A walking robot carries its battery under the body, on this part. Cells are changed often, without tools, while the part stays on.

Requirements, from the centre of its top face:
- Battery holder: 58 mm across (x), 78 mm long (y), 17 mm high, about 160 g. It slides in sideways and is held by a strap 10 mm wide that passes round holder and tray at y = 0.
- It hangs from the body on two M3 screws at (0, ±42.5).
- Four posts keep the distance. Each has a tab 4 mm wide in x, of sheet 4.6 to 5.4 mm thick, at (±7.5, ±42.5).
- If someone leans on the robot its legs fold, and the floor pushes up under the middle with 110 N.
- The floor is 40 mm below the datum, and 25 mm must stay clear under everything, strap included.
- 500 a year, indoor use.

The load that matters is the robot being pressed to the floor: 110 N in the middle, between posts 85 mm apart, gives 110 × 85 / 4 = 2,340 N mm. A laser-cut plate of 5 mm acrylic has 58 mm of width left at the strap, so the stress there is about 10 MPa. It is higher beside the rib, 12 mm from the middle, where the windows begin and the moment is still 55 × 30.5 = 1,680 N mm. Even if the 22 mm spine carries this alone, in the thinnest sheet, the stress is 6 × 1,680 / (22 × 4.6²) = 22 MPa, under a third of the 70 MPa or so at which cast acrylic breaks. The plate and two layers of 1.5 mm strap take 8 mm of the 15 mm available.

The outline is an oval, 74 by 98 mm, a little longer and wider than the holder, whose four corners stand out over its edge by about 4 mm. Four windows lighten it and leave a 22 mm spine from screw to screw, a 24 mm rib across the middle and a rim about 9 mm wide.

Notches 12 mm wide run in from both sides to x = ±29, the holder's own faces, so the strap comes straight down beside the holder and cannot wander along it. Post slots are 4.3 by 5.5 mm, which takes the thickest sheet.

CAD program (build123d, mm):

```python
"""Belly tray. Its underside is z = 0; the brief's datum, the centre of its top face, is at z = 5."""

from math import atan2, cos, degrees, radians, sin
from build123d import *

T, SHEET_TOL = 5, 0.4  # cast acrylic, for every plate; it comes 4.6 to 5.4 thick
PLAY = 0.3  # between cut faces, and round a bought part
SLOT = T + SHEET_TOL + 0.1  # takes the thickest sheet
SCREW_HOLE = 3.6  # clears M3, and is wide enough for the laser
TRAY, TRAY_RIM, TRAY_SPINE, TRAY_RIB = (74, 98, 32), 9, 22, 24
POST_Y = 42.5
POST_TAB = 4
POST_X = 7.5
HOLDER = (58, 78, 17)
STRAP_W = 10


def polar(centre, radius, angle):
    return centre[0] + radius * cos(radians(angle)), centre[1] + radius * sin(radians(angle))


def bearing(start, end=None):
    """Direction from start to end, or from the origin to start."""
    start, end = (start, end) if end else ((0, 0), start)
    return degrees(atan2(end[1] - start[1], end[0] - start[0]))


def four(x, y):
    return [(x, y), (-x, y), (-x, -y), (x, -y)]


def oval(length, width, end_radius):
    """Four tangent arcs, long along x."""
    centre = length / 2 - end_radius
    side_radius = (centre**2 + width**2 / 4 - end_radius**2) / (width - 2 * end_radius)
    x, y = polar((centre, 0), end_radius, bearing((0, width / 2 - side_radius), (centre, 0)))
    with BuildSketch() as shape:
        with BuildLine():
            for s in (1, -1):
                ThreePointArc((s * x, -y), (s * length / 2, 0), (s * x, y))
                ThreePointArc((-x, s * y), (0, s * width / 2), (x, s * y))
        make_face()
    return shape.sketch


TRAY_SCREWS = [(0, -POST_Y), (0, POST_Y)]

width, length, end_radius = TRAY
with BuildSketch() as windows:
    add(oval(length - 2 * TRAY_RIM, width - 2 * TRAY_RIM, end_radius - TRAY_RIM), rotation=90)
    Rectangle(TRAY_SPINE, length, mode=Mode.SUBTRACT)
    Rectangle(width, TRAY_RIB, mode=Mode.SUBTRACT)  # under the battery
    fillet(windows.vertices().filter_by(lambda v: abs(v.X) < TRAY_SPINE / 2 + PLAY or abs(v.Y) < TRAY_RIB / 2 + PLAY), 2)
with BuildPart() as tray:
    with BuildSketch():
        add(oval(length, width, end_radius), rotation=90)
        add(windows.sketch, mode=Mode.SUBTRACT)
        with Locations(*four(POST_X, POST_Y)):
            Rectangle(POST_TAB + PLAY, SLOT, mode=Mode.SUBTRACT)
        with Locations(*TRAY_SCREWS):
            Circle(SCREW_HOLE / 2, mode=Mode.SUBTRACT)
        with GridLocations(width, 0, 2, 1):  # the strap comes down close beside the holder
            RectangleRounded(width - HOLDER[0], STRAP_W + 2, 1, mode=Mode.SUBTRACT)
    extrude(amount=T)

result = tray.part
```
